- Function: body-side half of a toy robot's left shin, between a passive knee and ankle. Two motor leads run down inside it.
- Datum: knee axis at the thigh's middle plane.
- Ankle axis: 76 mm below, 14.5 mm behind; the foot's middle plane is 8 mm further out. The shin's seam leans to join both planes.
- Thigh: a 23 mm drum reaching 14.6 mm toward the body, with an 8.5 mm pivot hole.
- Foot: a pivot boss up to 8.65 mm across; its opening ends 21.1 mm to the body's side of the foot's middle plane.
- Leg link: 7.2 mm thick eye, centred on the datum plane, 30.5 mm behind and 42 mm below. The outer half's 4 mm pin carries it and ends 6.3 mm toward the body.
- Foot link: 5.6 mm wide and 3 mm thick, 4.3 to 7.3 mm outward of the datum plane. It runs down inside the shin and leaves through the bottom, beside the leads.
- Outer half: 5.4 mm screw posts at the knee, at 12.4 mm ahead, 46 below, and at 21 mm behind, 49 below. The knee's ends on the datum plane, the other two 5 mm outward of it.
- Screws: three, thread-forming, 2.6 x 8 mm, with 4.9 mm heads.
- Standing load: 10 N.
- Yearly: 100,000.

The foot stands 8 mm further out than the knee. Rather than crank the shell, the seam itself leans by about 6°, while both pivots stay parallel to the pull. That keeps the half in a plain two-plate mould, in ABS with 1.6 mm walls.

The knee's screw boss does two jobs. It is 8 mm at its tip, runs through the thigh's 8.5 mm hole as the pivot, and holds the screw that closes the shell. A 25 mm knee cap covers the thigh's drum, with a pocket 15 mm deep for it. At the ankle an 8.8 mm hole runs on the foot's boss.

The link's pin would bend if only the outer half held it. A post here, 6.4 mm across, therefore takes its end in a 4.2 mm hole, and a rib ties the post to the wall.

All three screws enter from the body's side. Two 2.2 mm dowels, near the top front and the bottom rear, keep the long rims level where no screw is near.

The model, in FreeCAD:

```python
"""Left shin inner."""

import math
import FreeCAD as App
import Part
from FreeCAD import Vector

WALL = 1.6
DRAFT = 0.035
END_DRAFT = 0.035
RIB_DRAFT = 0.011
SINK = 0.5  # a room reaches this far past its parting
CLOSE_PLAY = 0.15
GROOVE = 0.5  # depth of styling grooves and dents
INNER = -1  # the inner half of a left limb
CLEAR = 2.9
BOSS = 5.4
WELL = 5.3
WELL_BOSS = 8.0
PILOT_DEEP = 21
FLOOR = 1.8
SPIGOT = 1.2
TALL = 70
RIB = 1.1
PEG = 4
PEG_ROOT = 6.4
DOWEL, DOWEL_IN = 2.2, 2.4  # pins that keep the rims of two halves in line


def blends(lines, radii):
    """The straights and corner rounds of a run of points, each as its poles (point, next point, share of the way)."""
    cuts = []
    for i in range(len(radii) - 1):
        long = max((line[i + 1] - line[i]).Length for line in lines)
        a, b = radii[i] / long, radii[i + 1] / long
        cuts.append((a / (a + b), b / (a + b)) if a + b > 0.9 else (a, b))
    runs = []
    for i, (a, b) in enumerate(cuts):
        j = i + 1
        if a + b < 0.95:
            runs.append([(i, j, a), (i, j, 1 - b)])
        if b:
            runs.append([(i, j, 1 - b), (j, j, 0), (j, j + 1, cuts[j][0])])
    return runs


def mitre(normals, depth):
    """The shift that takes a corner point in by depth from each of its faces."""
    mean = sum(normals, Vector()).normalize()
    units = (Vector(1, 0, 0), Vector(0, 1, 0), Vector(0, 0, 1))
    rows = [sum((n * n[k] for n in normals), unit * 0.03) for k, unit in enumerate(units)]
    want = sum(normals, mean * 0.03) * -depth
    duals = [rows[(k + 1) % 3].cross(rows[(k + 2) % 3]) for k in range(3)]
    total = duals[0] * want.x + duals[1] * want.y + duals[2] * want.z
    return total * (1 / rows[0].dot(duals[0]))


def facing(points):
    """The normal of a flat polygon."""
    return sum((a.cross(b) for a, b in zip(points, points[1:] + points[:1])), Vector()).normalize()


def set_in(cage, depth, sink):
    """The cage moved in by depth. Its flat ends stay flat, and its rim goes past the parting by sink."""
    count = len(cage[0])
    ends = {len(cage) - 1: facing(cage[-1]), 0: facing(cage[0]) * -1}
    moved = []
    for k, line in enumerate(cage):
        moved.append([])
        for i, p in enumerate(line):
            across = [(line[i + s] - p) * s for s in (-1, 1) if 0 <= i + s < count]
            along = [(cage[k + s][i] - p) * s for s in (-1, 1) if 0 <= k + s < len(cage)]
            normals = [a.cross(b).normalize() for a in across for b in along]
            shift = mitre(normals + ([ends[k]] * 2 if k in ends else []), depth)
            if i in (0, count - 1):
                shift = Vector(shift.x, shift.y, -sink)
            if k in ends:
                level = ends[k] if 0 < i < count - 1 else Vector(ends[k].x, ends[k].y, 0)
                shift = shift - level * ((shift.dot(ends[k]) + depth) / level.dot(ends[k]))
            moved[-1].append(p + shift)
    return moved


def enclosed(faces):
    """The solid inside a closed set of faces."""
    shell = Part.makeCompound(faces)
    shell.sewShape()
    return Part.Solid(shell)


def curve(poles):
    if len(poles) == 2:
        return Part.makeLine(poles[0], poles[1])
    bezier = Part.BezierCurve()
    bezier.setPoles(poles)
    return bezier.toShape()


def curved_patch(poles):
    surface = Part.BezierSurface()
    surface.increase(len(poles) - 1, len(poles[0]) - 1)
    for i, row in enumerate(poles):
        for j, pole in enumerate(row):
            surface.setPole(i + 1, j + 1, pole)
    return surface.toShape()


def mix(points, run):
    return [points[i] + (points[j] - points[i]) * f for i, j, f in run]


def skinned(cage, across, along, depth, side, slant=0.0):
    """The solid of a cage: curved patches over its rounded edges, and flat faces on its ends and on the parting."""
    def shrunk(line):
        centre = (line[0] + line[-1]) * 0.5
        return [p + (centre - p) * 0.5 for p in line]

    def lidded(lines):
        first = [shrunk(lines[0])] if along[0] else []
        return first + lines + ([shrunk(lines[-1])] if along[-1] else [])

    radii = [0] * bool(along[0]) + list(along) + [0] * bool(along[-1])
    rounds = blends(cage, across)
    bands = blends(list(zip(*lidded(cage))), radii)
    bands = [b for b in bands if not (len(b) == 2 and (along[0] and b[0][0] == 0 or along[-1] and b[0][1] == len(radii) - 1))]
    if depth:
        cage = set_in(cage, depth, SINK)
    lines = [[Vector(p.x, p.y, side * p.z + slant * p.y) for p in line] for line in lidded(cage)]
    grid = []
    for band in bands:
        rings = list(zip(*[mix(column, band) for column in zip(*lines)]))
        grid.append([[mix(ring, run) for ring in rings] for run in rounds])
    faces = [curved_patch(patch) for band in grid for patch in band]
    sills = []
    for band, k in ((grid[0], 0), (grid[-1], -1)):
        sills.append(Part.makeLine(band[0][k][0], band[-1][k][-1]))
        faces.append(Part.Face(Part.Wire([curve(patch[k]) for patch in band] + sills[-1:])))
    fore = [curve([ring[0] for ring in band[0]]) for band in grid]
    aft = [curve([ring[-1] for ring in band[-1]]) for band in reversed(grid)]
    faces.append(Part.Face(Part.Wire(fore + [sills[1]] + aft + [sills[0]])))
    return enclosed(faces)


def hull(rows, radii, depth=0.0, side=1, slant=0.0):
    """A body of sections along y. rows: (place, radius there, from, to, height, bevel at from, bevel at to).
    A bevel is (across, down). radii: of a section's four corners."""
    cage = []
    for k, (y, _, a, b, high, (in_a, down_a), (in_b, down_b)) in enumerate(rows):
        lean = END_DRAFT * ((k == 0) - (k == len(rows) - 1))
        section = [(a, 0), (a + DRAFT * (high - down_a), high - down_a), (a + in_a, high), (b - in_b, high), (b - DRAFT * (high - down_b), high - down_b), (b, 0)]
        cage.append([Vector(x, y + lean * z, z) for x, z in section])
    return skinned(cage, [0, *radii, 0], [row[1] for row in rows], depth, side, slant)


def inset(outline, depth):
    """The outline with each side moved in by depth."""
    points, moved = [Vector(p[0], p[1], 0) for p in outline], []
    for before, p, after in zip(points[-1:] + points, points, points[1:] + points[:1]):
        m, n = (Vector(-d.y, d.x, 0).normalize() for d in (p - before, after - p))
        corner = p + (m + n) * (depth / (1 + m.dot(n)))
        moved.append((corner.x, corner.y))
    return moved


def oblong(x0, x1, y0, y1):
    return [(x0, y0), (x1, y0), (x1, y1), (x0, y1)]


def plateau(outline, z0, z1, slope=DRAFT):
    """A drafted pad on an outline, from z0 to z1; it narrows toward z1 by slope."""
    top = inset(outline, slope * abs(z1 - z0))
    low, high = ([Vector(x, y, z) for x, y in ring] for ring, z in ((outline, z0), (top, z1)))
    flanks = [[low[i - 1], low[i], high[i], high[i - 1]] for i in range(len(low))]
    return enclosed([Part.Face(Part.makePolygon(corners + corners[:1])) for corners in (low, high, *flanks)])


def turned(profile, at=(0, 0), side=1, level=0.0):
    """A body of revolution about z from (radius, height) points."""
    points = [Vector(0.6 * r, 0.8 * r, side * z) for r, z in profile]
    face = Part.Face(Part.makePolygon(points + points[:1]))
    return face.revolve(Vector(0, 0, 0), Vector(0, 0, 1), 360).translated(Vector(at[0], at[1], level))


def post(at, d, z0, z1, slope=RIB_DRAFT):
    """A round post or core pin of diameter d at z0, which narrows toward z1."""
    tip = d / 2 - slope * abs(z1 - z0)
    return turned([(0, z0), (d / 2, z0), (tip, z1), (0, z1)], at)


def stadium(a, b, wide):
    """The corners of a slot from a to b."""
    a, b = Vector(a[0], a[1], 0), Vector(b[0], b[1], 0)
    along = (b - a).normalize() * (wide / 2)
    across = Vector(-along.y, along.x, 0)
    return [(p.x, p.y) for p in (a - along - across, b + along - across, b + along + across, a - along + across)]


def shifted(point, by):
    return point[0] + by[0], point[1] + by[1]


def swung(point, angle):
    """A point of the plane, turned about the origin."""
    c, s = math.cos(math.radians(angle)), math.sin(math.radians(angle))
    return point[0] * c - point[1] * s, point[0] * s + point[1] * c


def beyond(side, level=0.0, slant=0.0):
    """All that lies on the other side of a half's parting."""
    box = Part.makeBox(300, 300, 150, Vector(-150, -150, 0))
    turn = App.Rotation(Vector(0, 0, 1), Vector(0, side * slant, -side))
    box.Placement = App.Placement(Vector(0, 0, side * level), turn)
    return box


def rooted(room, side, features, slant=0.0):
    """Bosses and ribs, ended in the middle of the wall: room is the body set in by half a wall."""
    outside = beyond(-side, -0.2, slant).cut(room)
    return features[0].fuse(features[1:]).cut(outside).Solids


def column(at, d, tip, side):
    """A post that hangs from the wall and is d thick at its tip."""
    return post(at, d + 2 * RIB_DRAFT * TALL, tip + side * TALL, tip)


def bosses(places, side):
    """Screw bosses of the half that the screws go in from. places: (x, y, level at which the halves' bosses meet)."""
    return [column((x, y), WELL_BOSS, z - side * SPIGOT, side) for x, y, z in places]


def well(place, side):
    """The well of a screw's head, its hole, and the socket that centres the boss of the other half."""
    seat = BOSS / 2 + 0.12
    profile = [(0, -SPIGOT - 0.05), (seat + 0.35, -SPIGOT - 0.05), (seat, -SPIGOT + 0.3), (seat, 0), (CLEAR / 2, 0), (CLEAR / 2, FLOOR), (WELL / 2, FLOOR)]
    return turned(profile + [(WELL / 2 + RIB_DRAFT * TALL, FLOOR + TALL), (0, FLOOR + TALL)], place[:2], side, place[2])


def pilot(place, side, deep, d, slope=0.0095):
    """A cored hole with a lead-in."""
    profile = [(0, -0.05), (d / 2 + 0.35, -0.05), (d / 2, 0.3), (d / 2 - slope * deep, deep), (0, deep)]
    return turned(profile, place[:2], side, place[2])


def roof(body, at, side):
    """The height of a body over a point."""
    line = Part.makeLine(Vector(at[0], at[1], -60), Vector(at[0], at[1], 60))
    return max(side * v.Z for v in line.common(body).Vertexes)


def pilots(room, places, side, d):
    """Pilot holes, cored down to the wall."""
    return [pilot(p, side, min(roof(room, p, side) - side * p[2] - 0.4, PILOT_DEEP), d) for p in places]


def bore(at, d, z0=-60, z1=60):
    return post(at, d, z0, z1, 0)


def rib(a, b, edge, side, thick=RIB, tall=TALL):
    """A rib from a to b that hangs from the wall down to its free edge."""
    return plateau(inset(stadium(a, b, thick), -0.0095 * tall), edge + side * tall, edge, slope=0.0095)


def dowels(places, side, slant=0.0):
    """The pins of one half, each tied to the wall. places: (x, y, the way to the wall)."""
    solids, r = [], DOWEL / 2
    for x, y, toward in places:
        level = slant * y
        pin = [(0, -DOWEL_IN), (r - 0.4, -DOWEL_IN), (r, 0.5 - DOWEL_IN), (r + RIB_DRAFT * TALL, TALL), (0, TALL)]
        solids.append(turned(pin, (x, y), side, level))
        start, end = (shifted((x, y), swung((u, 0), toward)) for u in (r - 0.3, 12))
        solids.append(rib(start, end, level + side * 0.6, side, tall=36))
    return solids


def notch(outline, high, side, slope=DRAFT):
    """A window that is open to the parting."""
    return plateau(inset(outline, -slope * 12), -12 * side, high * side, slope)


ANKLE = (14.5, -76)
FOOT_OUT = 8
SPLAY = FOOT_OUT / ANKLE[1]  # the shin's seam leans outward
SHIN_PIN = (30.5, -42)
LINK_THICK = 7
KNEE_D, KNEE_FORK = 25, 15
B2, B3, B4, B5, B6 = ((b, b) for b in (2, 3, 4, 5, 6))
SHIN_ROWS = [(-72.5, 1, -19.5, 40, (10, 10), B6), (-60, 8, -21.5, 40, (9, 9), B6), (-42, 10, -19.5, 37, (7, 8), B6), (-22, 8, -23.5, 28.5, (7, 7), B6), (-9, 2, -26.5, 20, B6, B5), (-4, 1, -23.5, 17, B4, B4)]
SHIN_HIGH = [29, 28, 24.5, 23, 21.5, 19.5]
HUMP_ROWS = [(-19, 1, 6, 22, 13, B3, B2), (-10, 7, 6, 28, 15, B3, B3), (7, 0.6, 6, 26, 15, B3, B3)]
BRIDGE_ROWS = [(-9, 1, 3, 17, 17, B2, B3), (-2, 5, 3, 23, 21.5, B2, (9, 6)), (5.5, 1, 3, 21, 18.5, B2, (6, 4))]
TONGUE_ROWS = [(-80, 1, -15, 37, 19, B3, B3), (-68, 0, -15, 37, 19, B3, B3)]
KNEE_OUT = 23.5
ANKLE_D, ANKLE_FORK = 36, 20.5
SHIN_SCREWS = [(0, 0, 0), (-12.4, -46, 5), (21, -49, 5)]
SHIN_DOWELS = [(-19, -18, 180), (34.3, -63, 0)]


def shin_skin(side, depth=0.0):
    return hull([(y, r, a, b, high, fore, aft) for (y, r, a, b, fore, aft), high in zip(SHIN_ROWS, SHIN_HIGH)], [1.6] * 4, depth, side, slant=SPLAY)


def shin_body(side, depth=0.0):
    top, r, trim = KNEE_OUT - depth, KNEE_D / 2 - depth, beyond(side, -SINK * (depth > 0), SPLAY)
    knee = turned([(0, -4), (r + 0.5, -4), (r - 0.2, top - 3), (r - 1.2, top - 1), (r - 3.4, top), (0, top)], side=side)
    ankle = post(ANKLE, 19 - 2 * depth, FOOT_OUT - side * 3, FOOT_OUT + side * (ANKLE_FORK + 2), DRAFT)
    lobes = [hull(rows, [1.5] * 4, depth, side, slant=SPLAY) for rows in (HUMP_ROWS, BRIDGE_ROWS, TONGUE_ROWS)]
    body = shin_skin(side, depth).fuse(lobes + [knee.cut(trim), ankle.cut(trim)])
    return body.cut(post(ANKLE, ANKLE_D + 2 + 2 * depth, FOOT_OUT + side * 36, FOOT_OUT + side * (ANKLE_FORK - depth), DRAFT))


def shin_windows(side):
    knee = [(-13.8, -7), (-7, -13.8), (7, -13.8), (13.8, -7), (13.8, 20), (-13.8, 20)]
    return [notch(knee, KNEE_FORK, side), notch(oblong(10, 24, -3, 12), 4.6, side), notch(oblong(-10, 4, -83, -77), 0, side)]


def shin_half(side):
    room, top, half = shin_body(side, WALL), KNEE_OUT, LINK_THICK / 2 + 0.3
    inside = [column(SHIN_PIN, PEG_ROOT, -half, side)]
    inside.append(rib(shifted(SHIN_PIN, (4.7, 1.3)), shifted(SHIN_PIN, (7, 2)), side * 5.2, side, 4.4, 22))  # ties the pivot to the wall
    dimple = [(0, top + 1), (0, top - 0.05), (2.5, top - 0.2), (4.6, top - GROOVE), (5.6, top - GROOVE), (6.4, top + 0.1), (6.4, top + 1)]
    pivots = [bore(ANKLE, WELL_BOSS + 0.65 + CLOSE_PLAY), *pilots(room, [(*SHIN_PIN, -half)], side, PEG + 0.2)]
    shell = shin_body(side).cut(room)
    shell = shell.fuse(rooted(shin_body(side, WALL / 2), side, bosses(SHIN_SCREWS, side) + dowels(SHIN_DOWELS, side, SPLAY) + inside, SPLAY))
    shell = shell.cut([well(p, side) for p in SHIN_SCREWS] + pivots + [turned(dimple, side=side)])
    shell = shell.cut([w.cut(bosses(SHIN_SCREWS[:1], side)[0]) for w in shin_windows(side)])
    return shell.removeSplitter()


result = shin_half(INNER)
Part.show(result)
```
